We need the piece that extends a robot track's beam toward an aisle. Datum: the end edge of the beam's top plate, on its centreline. That plate is 304 mm wide and 20 thick, and the two must be flush. Two grooves in it, 26 wide and 2 deep, at 78.5 to 104.5 on the right and 77 to 103 on the left as seen from the aisle, must run on across your part.

The carriage's cover comes out to 395 mm from the datum. Beyond it, a soft cover 580 long stands on your part, with at least 25 mm between them; its frames straddle the part with a 310 wide opening. An upright end wall is held at the outer end by three M6 screws, at -100, 0 and +100 across, 10 below the top.

Nothing supports it from below, and the tube under the beam's top plate begins only 56 inside the datum. Somebody may stand on the outer end: 900 N. Workshop air, coolant mist. 120 a year.

The two covers need 395 + 580 = 975 mm, so I make the plate 1,010 long, which leaves 35 between them. A folded tray would be lighter, but it would have no solid end to tap for the wall. A laser-cut S235 plate, 304 × 20, meets the beam's plate flush, is welded to it, and leaves 3 mm each side in the frames' opening.

It is a cantilever. Its own 47 kg gives 235 N m at the joint and a person on the end 909 N m. Through the grooved section of about 19,100 mm³ that is 60 MPa. The beam's plate is itself free for its last 56 mm, so the end sinks by about 9 mm under the person, which I accept.

The 60 MPa counts on a weld as deep as the plate, and a square edge would give a weld no way into 20 mm. So the joint edge has a bevel of 8 mm at 45° from the top and another from the underside, both to be welded full and dressed flush, in the grooves too. The 4 mm left between them lies at mid-depth and would carry under 1% of the bending. The beam's plate needs no bevel of its own.

The three M6 threads go 14 deep into the end face at mid-thickness. Two 6.6 mm holes on the centreline, 480 and 900 from the joint, clamp the plate for machining; the soft cover hides them. Away from the joint, the edges of top and underside are broken 0.4 so that the paint holds on them.

The part in FreeCAD (millimetres):

```python
"""Parking plate. The origin is at the datum, level with the plate's underside; the aisle is toward -Y, and +X is on the right as seen from there."""

import FreeCAD as App
import Part
from FreeCAD import Vector

FAR = Vector(0, 1, 0)
PITCH = {3: 0.5, 4: 0.7, 5: 0.8, 6: 1, 8: 1.25, 10: 1.5, 12: 1.75, 16: 2}
CLEAR = {3: 3.4, 4: 4.5, 5: 5.5, 6: 6.6, 8: 9, 10: 11, 12: 13.5, 16: 18}
EDGE_BREAK = 0.4  # open edges of castings, weldments and sheet that are neither chamfered nor tumbled are dressed as much by hand before coating
TOP_W = 304
TOP_T = 20
SEAT_W, SEAT_DEEP = 26, 2
PARK_L = 1010
JOINT_BEVEL = 8  # at 45 degrees, from top and underside: the weld's way into the plate
RAIL_X = 90
RAIL_W = 23


def along_x(points, x0, x1):
    """A prism with corners (y, z), from x0 to x1."""
    corners = [Vector(x0, y, z) for y, z in points]
    return Part.Face(Part.makePolygon(corners + corners[:1])).extrude(Vector(x1 - x0, 0, 0))


def break_edges(plate):
    """Chamfers round the faces of a plate's top and underside."""
    edges = [e for e in plate.Edges
             if abs(e.CenterOfMass.z) < 0.001 or abs(e.CenterOfMass.z - TOP_T) < 0.001]
    return plate.makeChamfer(EDGE_BREAK, edges)


def pilot(d, depth):
    """Diameter and depth of the drilling under a tapped hole."""
    return round(d - PITCH[d] + 0.01, 1), depth + 3 * PITCH[d]


def tapped_hole(point, way, d, depth):
    """A blind tapped hole with its drilling and drill point."""
    drill_d, drill_depth = pilot(d, depth)
    thread = Part.makeCylinder(d / 2, depth, point, way)
    drilling = Part.makeCylinder(drill_d / 2, drill_depth - depth, point + way * depth, way)
    tip = Part.makeCone(drill_d / 2, 0, 0.3 * drill_d, point + way * drill_depth, way)
    return thread.fuse(drilling).fuse(tip)


SEATS = [RAIL_X - RAIL_W / 2, -RAIL_X - SEAT_W / 2]

plate = Part.makeBox(TOP_W, PARK_L, TOP_T, Vector(-TOP_W / 2, -PARK_L, 0))
for x in SEATS:  # the rails' seats run on over it
    plate = plate.cut(Part.makeBox(SEAT_W, PARK_L + 2, SEAT_DEEP + 1, Vector(x, -PARK_L - 1, TOP_T - SEAT_DEEP)))
plate = break_edges(plate)

for z, way in ((0, 1), (TOP_T, -1)):  # the joint edge is bevelled for the weld, across the seats too
    plate = plate.cut(along_x([(-JOINT_BEVEL - 1, z - way), (1, z - way), (1, z + way * (JOINT_BEVEL + 1))], -TOP_W, TOP_W))

# end wall
for x in (-100, 0, 100):
    plate = plate.cut(tapped_hole(Vector(x, -PARK_L, TOP_T / 2), FAR, 6, 14))

# clamping holes
for y in (-900, -480):  # under the parked bellows
    plate = plate.cut(Part.makeCylinder(CLEAR[6] / 2, TOP_T + 2, Vector(0, y, -1)))

result = plate.removeSplitter()
Part.show(result)
```
